The spout of a wall faucet, seen from above and both sides. Distances run outward from its back face, heights from the cover plate's centre line.

- It slides on a connector 4 mm below that line: a 17.44 mm shank to 21 mm, then a 16.3 mm head to 32 mm. The head has a 13 x 2 O-ring at 27 mm (groove floor 13.3 mm).
- The connector has a ramped neck. An M5 x 8 screw at 17 mm, from below, must reach it.
- The back hides the plate's 33 mm opening round the connector. It takes a disc held by two M2.5 screws, 12.6 mm either side of the axis and 4.5 mm deep.
- Outlet: standard M24 x 1 aerator with a 2.5 mm washer, at least 190 mm out. Nothing beyond 255 mm.
- 10 bar, 70 °C, 100 N on the nose.
- At most 1 kg; bright chrome; 30,000 a year.

Length and weight pull against each other here. A solid bar with a drilled waterway would carry about 0.7 kg more brass than a hollow one and break the 1 kg limit. So the spout is CC754S brass, gravity die cast round a sand core, then machined, polished and chromed.

Walls are 3 mm. The widest flat stretch, the top near the root, spans 30.2 mm. As a clamped strip it sees about 51 MPa at 10 bar.

The root is 37 mm wide and 35 mm high, enough to overlap the plate's opening by 1 mm. The first 32 mm stay solid for the connector's bore and the screws. The bore is 17.5 mm, then 16.5 mm for the seal, so the O-ring passes the screw's hole without rubbing.

At the outlet the thread starts 1.6 mm in, where the wall is whole. It ends in a 2.3 mm groove under the seat, so an aerator tightens on its washer and not on the thread's end.

The part in FreeCAD (millimetres):

```python
"""Spout."""

import math
import FreeCAD as App
import Part
from FreeCAD import Vector

SPOUT_DROP = 4  # connector's axis under the plate's centre line
SEAL_RAMP = 30
ROOT_W, ROOT_KEEL = 37, -21.5
NOSE_W, NOSE_KEEL, SPOUT_L = 31, -10, 240  # before the chin is cut
RIDGE_START, TOP_ROOT, TOP_BEND, TOP_NOSE, TOP_END = -10, 13.5, 205, 13, 10.5
CROWN_R, CREASE_R, CHIN_R, CHIN_BLEND = 60, 0.8, 110, 6
OUTLET_Y, OUTLET_Z, OUTLET_ANGLE = -4, 211, 35
SPOUT_WALL, CHIN_WALL, ROOM_START, ROOM_R = 3, 9.6, 32, 2.5
PORT_D, PORT_TOP, SEAT_DEPTH = 16, 9, 7  # the seat of an M24 x 1 aerator, 6 inside the outlet's rim
MOUTH_D, MOUTH_DEPTH = 24.3, 1.6  # the thread starts where the wall is whole
RUN_OUT_W = 2.3  # the thread ends in a groove under the seat, so that the aerator tightens on its washer
THREAD_END = SEAT_DEPTH - RUN_OUT_W
BORE_D = 16.5
GUIDE_D, GUIDE_DEPTH = 17.5, 23  # wider, so that the O-ring passes clear of the screw's hole
SET_SCREW_D = 5
SET_SCREW_Z = 17
DISC_SCREW_D = 2.5
DISC_SCREW_X = 12.6
DISC_SCREW_DEPTH = 7.5
AERATOR_D = 24


def tan(degrees):
    return math.tan(math.radians(degrees))


OUTLET = App.Placement(
    Vector(0, OUTLET_Y, OUTLET_Z),
    App.Rotation(Vector(1, 0, 0), -90 - OUTLET_ANGLE),
)  # z points into the spout
DISC_SCREWS = [(-DISC_SCREW_X, 0), (DISC_SCREW_X, 0)]


def turned(*points):
    """A solid of revolution about z, from an outline of (diameter, z) points."""
    outline = [Vector(d / 2, 0, z) for d, z in points]
    face = Part.Face(Part.makePolygon(outline + outline[:1]))
    return face.revolve(Vector(0, 0, 0), Vector(0, 0, 1), 360)


def arched(half, low, middle, top, z):
    """An outline at height z: an arc from side to side, closed by straight lines over it."""
    left, right = Vector(-half, low, z), Vector(half, low, z)
    arc = Part.Arc(left, Vector(0, middle, z), right).toShape()
    lines = Part.makePolygon([right, Vector(half, top, z), Vector(-half, top, z), left])
    return Part.Wire([arc] + lines.Edges)


def spout_body(start=0, wall=0, chin_wall=0, blend=CHIN_BLEND, crease=CREASE_R):
    """A tapering U under a crowned top, with a rounded chin; with walls, the room inside it."""
    root = Vector(0, TOP_ROOT - wall, RIDGE_START)
    bend = Vector(0, TOP_NOSE - wall, TOP_BEND)
    end = Vector(0, TOP_END - wall, SPOUT_L + 1)
    # the arc leaves the bend along the line, so its middle lies halfway between line and chord
    chord = end - bend
    halfway = (bend - root).normalize() + Vector(chord).normalize()
    middle = bend + halfway * (chord.Length**2 / 2 / halfway.dot(chord))
    ridge = Part.Wire([
        Part.LineSegment(root, bend).toShape(),
        Part.Arc(bend, middle, end).toShape(),
    ])
    side = 0.75 * ROOT_W
    sag = CROWN_R - math.sqrt(CROWN_R**2 - side**2)
    profile = arched(side, root.y - sag, root.y, root.y + side, RIDGE_START)
    crown = ridge.makePipeShell([profile], True, False)

    # a ball's face round the outlet
    ball = Part.makeSphere(CHIN_R - chin_wall, Vector(0, 0, CHIN_R), Vector(1, 0, 0))
    chin = Part.makeBox(CHIN_R, CHIN_R, CHIN_R, Vector(-CHIN_R / 2, -CHIN_R / 2, -CHIN_R / 2)).cut(ball)
    chin.Placement = OUTLET

    sections = []
    for z in (start, SPOUT_L):
        half = (ROOT_W + (NOSE_W - ROOT_W) * z / SPOUT_L) / 2 - wall
        keel = ROOT_KEEL + (NOSE_KEEL - ROOT_KEEL) * z / SPOUT_L + wall
        sections.append(arched(half, keel + half, keel, 1.5 * TOP_ROOT, z))
    body = Part.makeLoft(sections, True, True).cut(chin)
    # the chin's rim, without its flat top edge
    rim = [
        e
        for f in body.Faces
        if isinstance(f.Surface, Part.Sphere)
        for e in f.Edges
        if e.BoundBox.YLength > 1
    ]
    body = body.makeFillet(blend, rim)
    body = body.cut(crown)

    def on_crease(edge):
        """The crown's rim lies high; its root edge and the line across its bend are level."""
        box = edge.BoundBox
        return box.YMin > 6 and box.ZLength > 0.1

    return body.makeFillet(crease, [e for e in body.Edges if on_crease(e)])


def waterway():
    """The cored room in the spout and its port to the aerator"""
    above_port = Part.makeBox(ROOT_W, ROOT_W, SPOUT_L, Vector(-ROOT_W / 2, PORT_TOP, 0))
    port = Part.makeCylinder(PORT_D / 2, ROOT_W)
    port.Placement = OUTLET
    port = port.cut(above_port)
    room = port.fuse(spout_body(ROOM_START, SPOUT_WALL, CHIN_WALL, 2 * ROOM_R, ROOM_R))
    floor = min(room.Faces, key=lambda f: f.CenterOfMass.z)
    return room.makeFillet(ROOM_R - 0.5, floor.Edges)


ramp_end = GUIDE_DEPTH + (GUIDE_D - BORE_D) / 2 / tan(SEAL_RAMP)
aerator_seat = turned(
    (0, -1), (MOUTH_D, -1), (MOUTH_D, MOUTH_DEPTH), (AERATOR_D, MOUTH_DEPTH), (AERATOR_D, THREAD_END),
    (MOUTH_D, THREAD_END), (MOUTH_D, SEAT_DEPTH), (0, SEAT_DEPTH),
)
aerator_seat.Placement = OUTLET
inlet = turned(
    (0, 0), (GUIDE_D + 2 * tan(SEAL_RAMP), 0), (GUIDE_D, 1), (GUIDE_D, GUIDE_DEPTH), (BORE_D, ramp_end),
    (BORE_D, ROOM_START + 1), (0, ROOM_START + 1),
)
inlet.translate(Vector(0, -SPOUT_DROP, 0))
disc_screws = Part.makeCompound([
    Part.makeCylinder(DISC_SCREW_D / 2, DISC_SCREW_DEPTH, Vector(x, y - SPOUT_DROP, 0))
    for x, y in DISC_SCREWS
])
set_screw = Part.makeCylinder(
    SET_SCREW_D / 2, -ROOT_KEEL, Vector(0, -SPOUT_DROP, SET_SCREW_Z), Vector(0, -1, 0)
)

result = (
    spout_body()
    .cut(waterway())
    .cut(aerator_seat)
    .cut(inlet)
    .cut(disc_screws)
    .cut(set_screw)
    .removeSplitter()
)
Part.show(result)
```
